Three of these brackets form the base of a classroom robot arm: two lie on a wooden bench back to back, and the third stands with its back on top of one of them and carries the waist's servo bracket on its side. Measured from the middle of the back face, bench screws and the piece on top are fixed 30 mm out and 34.5 mm either way along, the servo bracket takes four M3 screws on a 14 mm circle 30 mm out at mid-length, and the backs are joined by M3 screws on 14 mm circles 34.5 mm either way along. The arm tilts the servo bracket with up to 1.1 N m, a screwdriver must reach the bench screws from above, the two lower pieces together may cover 100 × 100 mm, and 18,000 are needed a year.

One shape has to lie, stand and carry, so I make a channel with the same holes in both sides. It is stamped from 2 mm 6061-T4, folded twice and aged to T6. It is 90 mm long, with 42 mm flanges and a 29 mm web. Two back to back cover 90 × 84 mm.

Web and flanges each carry three patterns, 34.5 mm apart: an 8 mm bore with four 3.2 mm holes on 14 mm. The end bores in the lower flange take the bench screws, with washers, and the bores above them pass the driver.

Even if only 40 mm of the flange's width took the tilt of 1.1 N m, the fold would see 1,100 / 27 = 41 MPa. The web's outer holes end 1.9 mm from where the bends start, so they are drilled after folding. The flange corners are rounded to 5 mm.

The model, in CadQuery:

```python
"""Base channel."""

import cadquery as cq

SHEET = 2
BORE = 8
SCREW_CIRCLE = 14
CLEAR = 3.2
CHANNEL_LENGTH, CHANNEL_WIDTH, CHANNEL_FLANGE, CHANNEL_CORNER = 90, 29, 42, 5
CHANNEL_PITCH, CHANNEL_ROW, CHANNEL_EXTRA = 34.5, 30, 13.8
THROUGH = 100
PATTERN = [(SCREW_CIRCLE / 2, 0), (0, SCREW_CIRCLE / 2), (-SCREW_CIRCLE / 2, 0), (0, -SCREW_CIRCLE / 2)]
CHANNEL_PATTERNS = (-CHANNEL_PITCH, 0, CHANNEL_PITCH)


def joint_pattern(plane, centres, bore=BORE):
    """A bore and four screw holes at each centre."""
    screws = [(x + dx, y + dy) for x, y in centres for dx, dy in PATTERN]
    return (
        cq.Workplane(plane)
        .pushPoints(centres)
        .circle(bore / 2)
        .pushPoints(screws)
        .circle(CLEAR / 2)
    )


def rounded_block(width, height, radius):
    """A block as long as the channel, standing on z = 0, with its long bottom edges rounded."""
    return (
        cq.Workplane("XY")
        .box(width, CHANNEL_LENGTH, height, centered=(True, True, False))
        .edges("|Y and <Z")
        .fillet(radius)
    )


inside = rounded_block(CHANNEL_WIDTH - 2 * SHEET, CHANNEL_FLANGE - SHEET, SHEET).translate((0, 0, SHEET))

flange_holes = (
    joint_pattern("YZ", [(y, CHANNEL_ROW) for y in CHANNEL_PATTERNS])
    .pushPoints([(y, CHANNEL_ROW + SCREW_CIRCLE / 2) for y in (-CHANNEL_EXTRA, CHANNEL_EXTRA)])
    .circle(CLEAR / 2)
    .extrude(THROUGH, both=True)
)
web_holes = joint_pattern("XY", [(0, y) for y in CHANNEL_PATTERNS]).extrude(SHEET)

channel = (
    rounded_block(CHANNEL_WIDTH, CHANNEL_FLANGE, 2 * SHEET)
    .cut(inside)
    .edges("|X and >Z")
    .fillet(CHANNEL_CORNER)
    .cut(flange_holes)
    .cut(web_holes)
)

result = channel
```
